On the nose of a robotic mower this piece frames the camera and shields its lens from knocks. Heights count from the lens axis, depths from the fascia's face on the centre line. That face is a cylinder of 340 mm radius about an upright axis, with level grooves, 0.6 mm deep and 1.3 mm wide, every 2.6 mm up to 9 mm above the lens axis. The lens barrel is 13 mm across, with its front edge 2.8 mm ahead of the face. The camera, a sealed module, has a plate 1.5 mm thick that lies 6.5 mm behind the face, with 3.3 mm holes at 36 mm to either side and 4 mm below the axis; the fascia has 7 mm holes in line with them. The screws are thread-forming, 2.9 x 9.5 mm. There is room from 12 mm above the axis to 29 mm below, and 58 mm to either side at the top, where the mouldings beside it come closest. An orange strip, 3 mm wide and 1.6 thick, is to be let into the front along both sides and the foot. The piece sits in sun and rain, and no screw may show; 30,000 a year.

ASA keeps its colour in the sun, and a moulding gives frame, bosses and groove in one shot.

The front is flat and lies 4 mm ahead of the fascia, so the barrel stays 1.2 mm behind it and a branch across the nose meets the frame first. Round the 13.4 mm lens hole a recess, 1.4 mm deep, widens from 46 mm at its foot to 66 mm at the top, to keep the frame out of the wide view. A twig's end can still come in there and touch the lens, as the barrel stands 0.2 mm ahead of the recess's floor.

The outline is a trapezoid, 82 mm wide below and 115 mm above. The back edge is cut to the fascia's 340 mm curve, which closes the seam along the top and the foot. At the sides the fascia's grooves run on under the edge and leave openings 0.6 mm deep; rain can get in there, which the sealed camera bears. Behind the 3 mm front wall the piece is hollow, with 2.2 mm sides.

Two 6.4 mm bosses pass through the fascia's holes to the camera's plate. One pair of screws from behind holds camera and bezel together, and none shows. The screws reach 9.5 - 1.5 = 8 mm in. Holes that stopped at the back of the front wall would be 7.5 mm deep, and the points would strike solid plastic before the heads clamp. So the bosses' holes run 1 mm into the front wall, to 8.5 mm deep, which leaves 0.5 mm free beyond the points; 2 mm of wall remains before the holes. The groove for the strip is 1 mm deep, so the strip stands 0.6 mm proud.

The part in FreeCAD (millimetres):

```python
"""Camera bezel. x: across, y: from the mower's nose to its tail, z: up from the lawn. The lens axis is at z = 153, the fascia's face at y = 35.5."""

import math
import FreeCAD as App
import Part
from FreeCAD import Vector

RIB_DRAFT = math.tan(math.radians(0.6))
TRIM = 2.2  # wall of small trim
SMALL_PILOT = 2.3
SMALL_BOSS = 6.4
FASCIA_Y, FASCIA_R, FASCIA_BACK = 35.5, 340, 42
BEZEL = [(0, 126.5), (41, 126.5, 9), (57.5, 164.3), (0, 164.3)]
BEZEL_Y, TRIM_IN, TRIM_WIDE = 31.5, 2.2, 3
WINDOW = [(0, 140), (23, 140, 4), (33, 163), (0, 163)]
CAMERA_Z, CAMERA_SCREW = 153, (36, 149)


def whole(half):
    """The whole of a symmetric outline."""
    return [*half, *((-p[0], *p[1:]) for p in reversed(half) if p[0])]


def bends(points):
    """Each corner with its radius, the way in, the way out and the angle that it turns by."""
    for a, b, c in zip(points[-1:] + points[:-1], points, points[1:] + points[:1]):
        way_in = Vector(b[0] - a[0], 0, b[1] - a[1]).normalize()
        way_out = Vector(c[0] - b[0], 0, c[1] - b[1]).normalize()
        yield Vector(b[0], 0, b[1]), b[2] if len(b) > 2 else 0, way_in, way_out, way_in.getAngle(way_out)


def grown(points, by):
    """The convex outline moved outward."""
    out = []
    for at, radius, way_in, way_out, turn in bends(points):
        at = at + Vector(way_in.z + way_out.z, 0, -way_in.x - way_out.x) * (by / (1 + math.cos(turn)))
        out.append((at.x, at.z, radius and radius + by))
    return out


def outline(points, y):
    """The closed wire through the corners (x, z), rounded where they have a radius."""
    stops, edges = [], []
    for at, radius, way_in, way_out, turn in bends(points):
        if turn > 1e-6:
            at = at + Vector(0, y, 0)
            reach = radius * math.tan(turn / 2)
            inward = (way_out - way_in).normalize()
            middle = at + inward * (radius / math.cos(turn / 2) - radius)
            stops.append((at - way_in * reach, middle, at + way_out * reach))
    for (start, middle, end), following in zip(stops, stops[1:] + stops[:1]):
        if (end - start).Length > 1e-6:
            edges.append(Part.Arc(start, middle, end).toShape())
        edges.append(Part.makeLine(end, following[0]))
    return Part.Wire(edges)


def along(points, start, end, taper=0.0):
    """A front outline (x, z), carried along y and drawn in by taper a millimetre."""
    if not taper:
        return Part.Face(outline(points, start)).extrude(Vector(0, end - start, 0))
    narrowed = grown(points, -taper * abs(end - start))
    return Part.makeLoft([outline(points, start), outline(narrowed, end)], True, True)


def trim_band(play=0.0):
    tall = [*BEZEL[:2], (BEZEL[2][0] + 4.4, BEZEL[2][1] + 10), (0, BEZEL[2][1] + 10)]
    return grown(whole(tall), play - TRIM_IN), grown(whole(tall), -play - TRIM_IN - TRIM_WIDE)


back = BEZEL_Y + 12
bezel = along(whole(BEZEL), back, BEZEL_Y, RIB_DRAFT)
bezel = bezel.cut(along(grown(whole(BEZEL), -TRIM), back, BEZEL_Y + 3, RIB_DRAFT))
bezel = bezel.cut(Part.makeCylinder(FASCIA_R, 70, Vector(0, FASCIA_Y + FASCIA_R, 100)))

# groove for the camera trim, and the window's recess
outer, inner = trim_band(0.1)
groove = along(outer, BEZEL_Y - 1, BEZEL_Y + 1).cut(along(inner, BEZEL_Y - 2, BEZEL_Y + 2))
bezel = bezel.cut(groove)
bezel = bezel.cut(along(whole(WINDOW), BEZEL_Y - 1, BEZEL_Y + 1.4))

# bosses for thread-forming screws; their holes run on into the front wall
length = FASCIA_BACK - BEZEL_Y - 2
widening = RIB_DRAFT * length
for side in (1, -1):
    seat = Vector(side * CAMERA_SCREW[0], FASCIA_BACK, CAMERA_SCREW[1])
    boss = Part.makeCone(SMALL_BOSS / 2, SMALL_BOSS / 2 + widening, length, seat, Vector(0, -1, 0))
    pilot = Part.makeCone(SMALL_PILOT / 2, SMALL_PILOT / 2 - widening, length, seat, Vector(0, -1, 0))
    bezel = bezel.fuse(boss).removeSplitter().cut(pilot)

bezel = bezel.cut(Part.makeCylinder(13.4 / 2, 40, Vector(0, 20, CAMERA_Z), Vector(0, 1, 0)))

result = bezel
Part.show(result)
```
